- Carries a ride height sensor on a car's subframe. 300,000 a year.
- Datum: the sensor's pivot, at its mounting seat. x points away from the subframe, y along it, z along the pivot to the lever.
- Subframe: 2 mm wall, leaning 7° to z. Keyhole neck, 7 wide, centred at (-69.1, 20.5, -25.6); slot 3 x 8, long side up the wall, at (-68.2, -1.5, -33.1).
- M6 stud with ribs 6.4 over the crests, 6.0 at the roots, pressed in. Its nut needs a spanner socket 16 mm across.
- Sensor neck: 23 wide, round end about the pivot, entering along a line 38° from y towards the wall. Crush pads make it 23.4 across at 1.5 ahead of the pivot and 23.5 at 17. Side grooves 2.3 high reach 14 from the centreline; end wings at 20.7. A 2.9 screw sits 20 behind the pivot.
- Load at 43 from the pivot, z = 33: 25 N any way; 80 N across the pivot in handling.
- Road spray and grit.

The sensor sits about 70 mm out from the wall, and its grooves take only 2 mm sheet, so stiffness at that thickness decides for steel. Aluminium as stiff would weigh half, but be 2.9 mm thick. The fork's stress asks for S355: 2 mm strip, pressed and e-coated.

The neck slides into a fork 23.4 mm wide, with a 0.5 mm lead-in on each side at the tips. A 3.1 mm hole behind the fork takes the screw closely. The strip round the fork's root is 12.7 mm wide. I estimate a peak of 235 MPa at 25 N against a yield of 355. At 80 N two edges may yield slightly if the sensor does not stiffen the fork, so that needs a test.

A 45° ramp and a 52° bend carry the flange back, which lets the spanner pass behind the sensor. Both bends have inside radii of 3 mm. Two darts in the first bend and a deeper one in the second stiffen them.

The stud's hole is 6.1 mm, so the ribs bite 0.15 mm a side. A tab 7 mm wide, bent out by 5.5 mm, enters the slot and stops the bracket turning. Its inside bend has a radius of only 0.5 mm: with 2 mm, a tab in the slot's middle meets the slot's edge before the flange lies flat, and holds it 0.7 mm off the wall. The tab also stands 0.25 mm off the slot's middle, away from the stud, which leaves 0.25 mm between the bend and the slot's near edge, and as much between the tab and the far one. A bend of a quarter of the sheet's thickness asks for the cold-forming grade, S355MC, with the strip's grain running across the bend.

The part in FreeCAD (millimetres):

```python
"""Bracket."""

import FreeCAD as App
import Part
from FreeCAD import Vector
from math import cos, radians, sin, tan

FORK_PLAY = 0.4  # between cut steel and moulding, away from the crush pads
SHEET, BEND_R, RAMP_BEND, FLANGE_BEND = 2, 3, 45, 52
RAMP_X, RAMP_L = -58, 18
EDGE_LOW, EDGE_HIGH, EDGE_FORK, EAR_Y = -19, 31, -22, 33
YOKE_X, YOKE_Y = (-10, -3), -24.4  # the edge drops so far round the fork's root
NOTCH_R, NOTCHES = 1, ((-42.5, -20.5), (-43.6, 26.2))  # where the trimming punches meet
FLANGE_SHORT, FLANGE_DEEP = 11, 24
DART_Y, DART_PITCH, DART_SLOPE, DART_R, DART_BLEND = 6, 23, 36, 1, 0.5
RAMP_DART, FLANGE_DART = 2.8, 4  # depths under the corners
TAB_Y, TAB_OUT, TAB_W, TAB_R = -1.75, 5.5, 7, 0.5  # a tight bend, off the slot's middle, clears the slot's edge
TAB_ROOT = TAB_Y + SHEET / 2 + TAB_R + SHEET
STUD_Y, STUD_DOWN, STUD_HOLE = 20.5, 13, 6.1
RAMP = App.Placement(Vector(RAMP_X, 0, 0), App.Rotation(Vector(0, 1, 0), -RAMP_BEND))  # these faces run along -x from their corners
FLANGE = RAMP * App.Placement(Vector(-RAMP_L, 0, 0), App.Rotation(Vector(0, 1, 0), -FLANGE_BEND))
XZ = App.Placement(Vector(0, 60, 0), App.Rotation(Vector(1, 0, 0), 90))
YZ = App.Placement(Vector(0, 0, 0), App.Rotation(Vector(1, 1, 1), 120))
SENSOR_TURN = 38  # of the fork, from the bends
FORK_TIP, FORK_LEFT, FORK_RIGHT, FORK_LEAD, FORK_LEAD_L = 20.3, -18.5, 17, 0.5, 2
LOBE_END = -28
SCREW_Y = -20
SCREW_HOLE = 3.1
NECK_R = 11.5


def on_fork(x, y):
    """A point of the fork, in the bracket's axes."""
    s, c = sin(radians(SENSOR_TURN)), cos(radians(SENSOR_TURN))
    return x * c - y * s, x * s + y * c


def shifted(x, y, z):
    """A placement without a turn."""
    return App.Placement(Vector(x, y, z), App.Rotation())


def rounded_outline(corners):
    """A face through corners (u, v, radius)."""
    points = [Vector(u, v, 0) for u, v, r in corners]
    spans = []
    for i, (u, v, r) in enumerate(corners):
        corner = points[i]
        start = middle = end = corner
        if r:
            before = (points[i - 1] - corner).normalize()
            after = (points[(i + 1) % len(points)] - corner).normalize()
            half = before.getAngle(after) / 2
            start = corner + before * (r / tan(half))
            middle = corner + (before + after).normalize() * (r / sin(half) - r)
            end = corner + after * (r / tan(half))
        spans.append((start, middle, end, r))
    edges = []
    for i, (start, middle, end, r) in enumerate(spans):
        edges.append(Part.LineSegment(spans[i - 1][2], start).toShape())
        if r:
            edges.append(Part.Arc(start, middle, end).toShape())
    return Part.Face(Part.Wire(edges))


def prism(outline, length, placement):
    """An outline extruded along the z axis of its placement."""
    solid = outline.extrude(Vector(0, 0, length))
    solid.Placement = placement
    return solid


def bracket_form(depth):
    """All that lies behind the bracket's front face (depth 0) or its back face (depth SHEET)."""
    bends = (RAMP_BEND, FLANGE_BEND)
    corners = [face * App.Placement(Vector(0, 0, 0), App.Rotation(Vector(0, 1, 0), bend / 2)) for face, bend in zip((RAMP, FLANGE), bends)]
    side = [corner.multVec(Vector(0, 0, -depth / cos(radians(bend / 2)))) for corner, bend in zip(corners, bends)]
    end, slope = FLANGE.multVec(Vector(-2 * FLANGE_DEEP, 0, -depth)), radians(DART_SLOPE)
    darts = [(corners[0], DART_Y - DART_PITCH / 2, RAMP_DART), (corners[0], DART_Y + DART_PITCH / 2, RAMP_DART), (corners[1], DART_Y, FLANGE_DART)]
    profile = rounded_outline([(50, -depth, 0), *[(p.x, p.z, BEND_R + SHEET - depth) for p in side], (end.x, end.z, 0), (50, end.z, 0)])
    form = prism(profile, 120, XZ)
    for corner, y, deep in darts:
        root = DART_R - deep - (DART_R + depth) / cos(slope)
        half = (1 - root) / tan(slope)
        dart = rounded_outline([(y, root, DART_R + depth), (y + half, 1, 0), (y - half, 1, 0)])
        form = form.cut(prism(dart, 40, corner * shifted(-20, 0, 0) * YZ))
    rims = [
        e for e in form.Edges
        if isinstance(e.Curve, Part.Ellipse) or isinstance(e.Curve, Part.Line) and 0.1 < abs(e.Curve.Direction.y) < 0.99
    ]
    return form.makeFillet(DART_BLEND + SHEET - depth, rims)


def plate():
    """The bracket seen along the sensor's pivot, with its fork."""
    slot, s, c = NECK_R + FORK_PLAY / 2, sin(radians(SENSOR_TURN)), cos(radians(SENSOR_TURN))
    outline = rounded_outline([
        (-90, EDGE_LOW, 0), (-49, EDGE_LOW, 30), (-27, EDGE_FORK, 60), (YOKE_X[0], EDGE_FORK, 10), (YOKE_X[1], YOKE_Y, 10),
        (*on_fork((YOKE_Y - LOBE_END * c) / s, LOBE_END), 3), (*on_fork(6, LOBE_END), 4), (*on_fork(FORK_RIGHT, -14), 8), (*on_fork(FORK_RIGHT, FORK_TIP), 1.5),
        (*on_fork(FORK_LEFT, FORK_TIP), 1.2), (*on_fork(FORK_LEFT, (EDGE_HIGH - FORK_LEFT * s) / c), 19), (-90, EDGE_HIGH, 0)])
    up = Vector(0, 0, 140)
    ear_h = EAR_Y - EDGE_HIGH
    ear = Part.makeBox(30, 2 * ear_h, 140, Vector(RAMP_X - 30, EDGE_HIGH - ear_h, 0))

    arc = Part.Arc(*[Vector(*on_fork(x, y), 0) for x, y in ((-slot, 0), (0, -slot), (slot, 0))]).toShape()
    mouth = Part.makePolygon([Vector(*on_fork(x, y), 0) for x, y in (
        (slot, 0),
        (slot, FORK_TIP - FORK_LEAD_L),
        (slot + FORK_LEAD, FORK_TIP),
        (-slot - FORK_LEAD, FORK_TIP),
        (-slot, FORK_TIP - FORK_LEAD_L),
        (-slot, 0),
    )])
    solid = outline.extrude(up).fuse(ear)
    solid = solid.cut(Part.Face(Part.Wire([arc, *mouth.Edges])).extrude(up))
    for x, y in NOTCHES:
        solid = solid.cut(Part.makeCylinder(NOTCH_R, 140, Vector(x, y, 0)))
    solid = solid.cut(Part.makeCylinder(SCREW_HOLE / 2, 140, Vector(*on_fork(0, SCREW_Y), 0)))
    return solid.translated(Vector(0, 0, -70))


def flange():
    # The flange's ear round the stud and its far edge
    outline = rounded_outline([(90, -30, 0), (90, EDGE_HIGH, 0), (-3, EDGE_HIGH, 2), (-7, EAR_Y, 4), (-FLANGE_DEEP, EAR_Y, 8),
                               (-FLANGE_DEEP, TAB_ROOT, 0), (-FLANGE_SHORT, TAB_ROOT, 2), (-FLANGE_SHORT, -30, 0)])
    return prism(outline, 220, FLANGE * shifted(0, 0, -110))


def bracket_tab():
    """The tab that keeps the bracket from turning on the subframe."""
    near, far = TAB_Y + SHEET / 2, TAB_Y - SHEET / 2
    outline = rounded_outline([(TAB_ROOT, 0, 0), (near, 0, TAB_R), (near, TAB_OUT, 0), (far, TAB_OUT, 0), (far, -SHEET, TAB_R + SHEET), (TAB_ROOT, -SHEET, 0)])
    return prism(outline, TAB_W, FLANGE * shifted(-FLANGE_DEEP, 0, 0) * YZ)


stud_hole = Part.makeCylinder(STUD_HOLE / 2, SHEET)
stud_hole.Placement = FLANGE * shifted(-STUD_DOWN, STUD_Y, -SHEET)

result = (
    bracket_form(0)
    .cut(bracket_form(SHEET))
    .common(plate())
    .common(flange())
    .fuse(bracket_tab())
    .cut(stud_hole)
    .removeSplitter()
)
Part.show(result)
```
